- Shields the motor and coupling on top of a torch lift from plasma spatter, at the front and both sides.
- Datum: the motor's upright axis and the top of the lift's head.
- Head: aluminium block 100 mm wide, 30 mm thick, reaching 48 mm in front of the axis and 72 mm behind it. Its sides may be tapped.
- Coupling housing: 78 mm diameter. The motor's square body, 60 mm, ends 230 mm up; its round end, 54 mm, goes on to 255 mm.
- A flat lid with a 62 mm hole and a cap over it close the top. The lid is joined to this part.
- Three plugs leave the motor to the rear, 165 to 215 mm up.
- Another housing stands 73 mm behind the axis. The leads enter it through an opening opposite the plugs, 50 mm wide and 145 to 235 mm up.
- 120 a year.

The plugs leave to the rear and spatter comes from the front, so the back stays open and a U of sheet is enough. I use 2 mm DC01, laser-cut and bent.

It is 104 mm wide, so it slides over the head with its sides touching, and each side takes two M4 screws. It overlaps the head by 25 mm. The top edge lies 240 mm up: above the motor's square body, which couldn't pass the lid's hole, and below the end of the round part, which can.

The sides run 109 mm back and end 17 mm before the next housing. The leads cross that gap straight into its opening. They are longer than the front is wide, so the second bend takes a gooseneck punch.

The model, in build123d:

```python
"""Motor cover. Its front faces -y; the motor's axis stands at x = 0, y = -72, and the top of the lift's head is at z = 640."""

from build123d import *

RIGHT = (1, 0, 0)


def grid(xs, ys, zs):
    """All points with one of the xs, one of the ys and one of the zs; each may be a single number."""
    xs, ys, zs = ([v] if isinstance(v, (int, float)) else v for v in (xs, ys, zs))
    return [(x, y, z) for x in xs for y in ys for z in zs]


SKIN = 2  # thickness of the sheet
LIFTER_W = 100
COVER_Z, COVER_FRONT, COVER_BACK = (615, 880), -125, -16
COVER_SCREW_YS, COVER_SCREW_Z = (-45, -85), 627
STANDING = (Align.CENTER, Align.CENTER, Align.MIN)


def seats(points, way):
    """Places at the points, with z along way."""
    return [Plane(p, z_dir=way).location for p in points]


def bosses(points, way, d, length, mode=Mode.ADD):
    with Locations(*seats(points, way)):
        Cylinder(d / 2, length, align=STANDING, mode=mode)


def holes(points, way, d, depth):
    bosses(points, way, d, depth, Mode.SUBTRACT)


def folded(plane, points, thickness, radius=None):
    """The section of a sheet that lies left of the line through the points, bent at each corner."""
    radius, line = radius or thickness, [Vector(p) for p in points]
    normals = [(b - a).normalized().rotate(Axis.Z, 90) for a, b in zip(line, line[1:])]
    other = [p + (n + m) * (thickness / (1 + n.dot(m))) for p, n, m in zip(line, [normals[0], *normals], [*normals, normals[-1]])]
    with BuildSketch(plane) as section:
        Polygon(*line, *other[::-1], align=None)
        for p, q, n, m in zip(line[1:], other[1:], normals, normals[1:]):
            inner, outer = (q, p) if n.cross(m).Z > 0 else (p, q)
            fillet(section.vertices().sort_by_distance(inner)[0], radius)
            fillet(section.vertices().sort_by_distance(outer)[0], radius + thickness)
    return section.sketch


half = LIFTER_W / 2 + SKIN
with BuildPart() as cover:
    section = [(-half, COVER_BACK), (-half, COVER_FRONT), (half, COVER_FRONT), (half, COVER_BACK)]
    extrude(folded(Plane.XY.offset(COVER_Z[0]), section, SKIN), COVER_Z[1] - COVER_Z[0])
    holes(grid(-half, COVER_SCREW_YS, COVER_SCREW_Z), RIGHT, 4.5, 2 * half)

result = cover.part
```
